Please design the inner arm of a heavy-lift drone, the beam between centre frame and outer arm. Four per aircraft, 160 a year.

Measure from the aircraft's centre along the level arm axis.
- Frame clamps, bore 60.1, 18 wide, at 112, 242 and 270. A 5 mm dowel comes from above at 112.
- Two saddles, bore 60.1, 16 wide, at 471 and 541, each with a 5 mm dowel from above. They carry the speed controllers.
- A sleeve is bonded into the outer end: 55.85 across, from 622.5 to 684.5, where its shoulder stops. Its 5 mm dowels stand on top at 637.5, and on top or at the +y side at 676.5.
- Six motor leads of 7.5 mm enter from above between the saddles and run outward inside.

Keep the central 80 mm radius free for wiring. The rotors lift with 556 N at 950. It works under a shell, in vibration.

The neighbours fix the outside at 60 mm and the leads need a hollow beam, so I take drawn 6061-T6 tube with a 3 mm wall. It is sawn to run from 92 to 684.5.

At the outer clamp's face the moment is 556 × 0.671 = 373 N·m, or 51 MPa. The weak section is the lead opening, a slot 44 long and 28 wide at 506. There 259 N·m gives about 59 MPa on what is left, a quarter of the yield. The slot ends 5 mm short of each saddle, and its corners have a radius of 8. It leaves room for rubber edging.

The outer end is bored to 56 for 64 mm. That trues the tube for the sleeve's bond and leaves a 2 mm wall, backed by the sleeve.

Dowel holes are 5.1, so the pins slide through the tube and are held by the neighbours. At 676.5 there is a hole on top and one at the side, so one spar suits either sleeve pin.

CAD program (CadQuery, mm):

```python
"""Spar."""

import cadquery as cq

SHELL_END = 732.5
CLAMP_AT = (112, 242, 270)
DOWEL_HOLE = 5.1
SPAR_D, SPAR_WALL, SPAR_FROM, SPAR_BORE, SPAR_BORE_L = 60, 3, 92, 56, 64
SPAR_SLOT = (44, 28, 8)
ESC_AT = 506
SADDLE_PITCH = 70
SLEEVE_STEP = -48
KEY_AT = -56
SOCKET_PIN_AT = -95
SPAR_TO = SHELL_END + SLEEVE_STEP
SADDLES_AT = (ESC_AT + SADDLE_PITCH / 2, ESC_AT - SADDLE_PITCH / 2)
SPAR_DOWELS = (CLAMP_AT[0], *SADDLES_AT, SHELL_END + SOCKET_PIN_AT, SHELL_END + KEY_AT)

slot_l, slot_w, slot_r = SPAR_SLOT
slot = (
    cq.Workplane("XY")
    .center(ESC_AT, 0)
    .rect(slot_l, slot_w)
    .extrude(SPAR_D)
    .edges("|Z")
    .fillet(slot_r)
)
dowels = (
    cq.Workplane("XY")
    .pushPoints([(r, 0) for r in SPAR_DOWELS])
    .circle(DOWEL_HOLE / 2)
    .extrude(SPAR_D)
)
key = (
    cq.Workplane("XZ")
    .center(SHELL_END + KEY_AT, 0)
    .circle(DOWEL_HOLE / 2)
    .extrude(-SPAR_D)
)

spar = (
    cq.Workplane("YZ", origin=(SPAR_FROM, 0, 0))
    .circle(SPAR_D / 2)
    .circle(SPAR_D / 2 - SPAR_WALL)
    .extrude(SPAR_TO - SPAR_FROM)
    .faces(">X")
    .workplane()
    .hole(SPAR_BORE, SPAR_BORE_L)
    .cut(slot)
    .cut(dowels)
    .cut(key)
)

result = spar
```
